This wheel makes a toy robot's shoulder click every 10° and stops it at both ends of a 150° range. It must hold 45 mN m from the arm's weight.

Distances run inward along the shoulder axis from the arm's flange. The arm ends in a square, 11.2 to 11.4 mm across corners, that reaches to 6.6 mm. An acetal spring's wedge-shaped nose, 2.6 mm wide, with flanks that lean 42° from its centre line, presses at 1.9 mm. Its tip stands 9.35 mm from the axis when free and may be lifted by 1.15 mm. Between 4.0 and 5.6 mm a fixed rib fills the half circle behind the axis, down to a radius of 6.9 mm. From 7.4 to 8.8 mm a wall offers a 13.85 mm bore to steady the arm's inner end. 200,000 a year; greased, indoors.

Notches, stop and inner bearing all turn with the arm, so one moulding does all three. Acetal slides well in the bore, and wears little there. On the spring, which is acetal too, it would wear fast if dry, so the notches must be greased.

The toothed disc is 3.4 mm thick, wider than the nose. It has 36 notches, 10° apart. Their bottoms lie at 9.7 mm, which preloads the spring by 0.35 mm, and their tips at 10.5 mm, which uses the rest of its lift.

On the disc stands a lug 30° wide. The fixed rib leaves it a half circle, and 180° − 30° gives the 150° range. A 13.6 mm hub, up to 9.4 mm from the flange, passes the rib. Its draft narrows it to 13.5 mm in the wall's bore, where it runs with 0.35 mm of play. The square hole is 11.6 mm across corners at its mouth and narrows by its draft. It leaves 1 mm of hub at the corners. The gate is on the hub's free end, away from notches and bearing.

The part in FreeCAD (millimetres):

```python
"""Detent wheel. It sits on the arm's square. The spring clicks in its notches, and its lug meets the fixed rib.
Z runs inward from the disc's face at the flange; FLANGE_X, STOP_X and BEARING_X count from the robot's middle."""

import math
import FreeCAD as App
import Part
from FreeCAD import Vector


def polar(radius, angle):
    return Vector(radius * math.cos(math.radians(angle)), radius * math.sin(math.radians(angle)), 0)


SHOULDER_RANGE = (-120, 30)
STUB_D = 13.6
SQUARE = 11.4
DETENT_D = 21
DETENT_T = 3.4
CLICKS = 36
CLICK = 0.8
FLANGE_X, STOP_X, BEARING_X = 38.2, 32.6, 29.4


def grown(points, by):
    """A counterclockwise outline moved outward all round."""
    normals = [(b - a).cross(Vector(0, 0, 1)).normalize() for a, b in zip(points, points[1:] + points[:1])]
    return [p + (m + n) * (by / (1 + m.dot(n))) for p, m, n in zip(points, normals[-1:] + normals, normals)]


def outline(points, h):
    """The closed wire through points, at height h."""
    spots = [p + Vector(0, 0, h) for p in points]
    return Part.makePolygon(spots + spots[:1])


def lean(height, draft):
    return abs(height) * math.tan(math.radians(draft))


def prism(points, h0, h1, draft):
    """An outline drawn from h0 to h1, narrowing by the draft."""
    top = grown(points, -lean(h1 - h0, draft))
    return Part.makeLoft([outline(points, h0), outline(top, h1)], True, True)


def diamond(across):
    return [Vector(across / 2, 0, 0), Vector(0, across / 2, 0), Vector(-across / 2, 0, 0), Vector(0, -across / 2, 0)]


r, lug = DETENT_D / 2, (180 - SHOULDER_RANGE[1] + SHOULDER_RANGE[0]) / 2
wheel = prism([polar(r - CLICK * (k % 2), 45 + 180 * k / CLICKS) for k in range(2 * CLICKS)], 0, DETENT_T, 0.6)

stub_h = FLANGE_X - BEARING_X + 0.6 - DETENT_T
stub = Part.makeCone(STUB_D / 2, STUB_D / 2 - lean(stub_h, 0.6), stub_h, Vector(0, 0, DETENT_T))
stop = prism([polar(5, 45 - lug), polar(r - 1, 45 - lug), polar(r - 1, 45 + lug), polar(5, 45 + lug)],
             DETENT_T, FLANGE_X - STOP_X, 0.6)
part = wheel.multiFuse([stub, stop]).removeSplitter()

result = part.cut(prism(diamond(SQUARE + 0.2), -0.1, 12, 0.55)).removeSplitter()
Part.show(result)
```
